Please design the removable panel that closes the lower part of one side of a paint machine's column. Its opening is 198 mm wide between two aluminium posts and 1,515 mm high from the base to a cross plate. The outside should lie flush with the posts, so that overspray wipes off.

Bought mounting blocks lock into the posts at any height you choose. Each is 20 mm high, has an M5 thread 16 mm in from the post, and bears 1.5 mm below the posts' outer faces. The blocks are earthed, and the panel must be earthed through them. Expect a leaning hand, solvent and wiping. We need 150 a year, and the machine is pushed by hand, so weight counts.

A flat sheet is enough, because the blocks can stand wherever it needs support. I cut it by laser from 1.5 mm aluminium 5052, which brings it flush with the posts at about a third of steel's weight. Its edges are brushed before powder coating.

The panel is 197 x 1,514 mm, so a 0.5 mm gap runs all round. Ten 5.5 mm holes take the M5 screws, in two columns 166 mm apart. The five rows are 364 to 367 mm apart, so no long edge is left free to drum or gape. The top row is 12 mm below the cross plate, which leaves 2 mm over the 20 mm block. The sheet stays bare under the screw heads, so each screw earths it.

The part in CadQuery (millimetres):

```python
"""Lower panel."""

import cadquery as cq

SIDES = (-1, 1)
CLEAR = {3: 3.4, 4: 4.5, 5: 5.5, 6: 6.6, 8: 9, 10: 11, 12: 13.5}  # ISO 273, medium
SKIN = 1.5
BASE_TOP = 72
GRID = 45
COLUMN_REAR = -53
COLUMN_FRONT = 280
BAY = (COLUMN_REAR + 2 * GRID, COLUMN_FRONT - GRID)  # between rear and front post
BAY_W = BAY[1] - BAY[0]
PANEL_GAP, PANEL_SCREW_IN = 0.5, 16
LOWER_ROWS = (110, 477, 844, 1211, 1575)
TIE_Z = 1616
TIE_H = 58


def side_panel(z0, z1, rows):
    """Drawn flat: y is the height over the floor."""
    return (
        cq.Workplane("XY")
        .center(0, (z0 + z1) / 2)
        .rect(BAY_W - 2 * PANEL_GAP, z1 - z0 - 2 * PANEL_GAP)
        .extrude(SKIN)
        .workplane(origin=(0, 0, 0))
        .pushPoints([(s * (BAY_W / 2 - PANEL_SCREW_IN), z) for s in SIDES for z in rows])
        .circle(CLEAR[5] / 2)
        .cutThruAll()
    )


result = side_panel(BASE_TOP, TIE_Z - TIE_H / 2, LOWER_ROWS)
```
